Recovery lines rub the flanks of an underwater vehicle near its bow, and the skin there is brittle foam. Each flank needs a guard against chafing.

- The skin is a cylinder of 450 mm radius.
- Lengthwise there are 227 mm free between a slot in the skin and a thruster opening. Round the hull, one foam block spans 90° between its seams, the nearer of them 39.5° from the guard's middle, and the guard must not bridge them.
- Four M6 threads are set in the foam, 40 mm fore and aft of the guard's middle and 35° round the hull to each side of it.
- It must follow the skin closely and add little drag.
- Sea water, sunlight and oil from the deck.
- Four a year.

Rubber takes rubbing without passing the blow on to the foam. Chloroprene (CR) stands sea water, sun and some oil. At four a year it is cut flat from 3 mm sheet. Cured rubber keeps no shape from a form, and needs none here: so thin a sheet bends to the hull's 450 mm radius by hand.

It is 116 mm wide, well inside the free length, and spans 75°, or 589 mm along the skin. That covers most of the block and stays off both seams.

The four 6.6 mm holes lie 18 mm from the long edges and 2.5° (about 20 mm) from the ends. Screws so near the corners keep a line from getting under the sheet there. Screws alone would leave each long edge loose between them for 550 mm, and a line dragged along the hull could lift it. So the guard's whole inner face is also bonded to the roughened foam with chloroprene contact adhesive. This grips at once, so the guard is screwed down at one end first and rolled on toward the other. A worn guard has to be cut off the foam. Under each screw's head lies an 18 mm washer of A4 stainless steel, which grips 5.7 mm of rubber round the hole; a bare M6 button head, 10.5 mm across, would grip only 2 mm.

The model, in build123d:

```python
"""Band. X runs along the hull's axis, with 0 at the middle of the band's width. The band's upper end lies at +Z, and it turns from there toward -Y.
BAND_ANGLES count from the top of the hull, BAND_X from its stern.
The whole inner face is bonded to the foam, and each screw has an 18 mm washer."""

from build123d import *

HULL_R = 450
BAND_X, BAND_WIDTH, BAND_T, BAND_ANGLES, BAND_SCREWS = 4482, 116, 3, (58, 133), (40, 2.5)
CLEARANCE = {3: 3.4, 4: 4.5, 5: 5.5, 6: 6.6, 8: 9, 10: 11, 12: 13.5}
HANGING = (Align.CENTER, Align.CENTER, Align.MAX)


def holes(places, d, depth):
    if places:
        with Locations(*places):
            Cylinder(d / 2, depth, align=HANGING, mode=Mode.SUBTRACT)


def band_screws(side):
    """Places of the screws on the hull's skin, with X along the hull and Z out through the middle of the flank. Down is +Y if side is 1, -Y if it is -1."""
    return [Rot(-side * (a - 90), 0, 0) * Pos(BAND_X + x, 0, HULL_R) for a in (BAND_ANGLES[0] + BAND_SCREWS[1], BAND_ANGLES[1] - BAND_SCREWS[1])
            for x in (-BAND_SCREWS[0], BAND_SCREWS[0])]


with BuildPart() as band:
    with BuildSketch(Plane.XZ):
        with Locations((0, HULL_R)):
            Rectangle(BAND_WIDTH, BAND_T, align=(Align.CENTER, Align.MIN))
    revolve(axis=Axis.X, revolution_arc=BAND_ANGLES[1] - BAND_ANGLES[0])
    holes([Rot(90 - BAND_ANGLES[0], 0, 0) * Pos(-BAND_X, 0, 0) * p * Pos(0, 0, BAND_T + 1) for p in band_screws(-1)], CLEARANCE[6], BAND_T + 2)

result = band.part
```
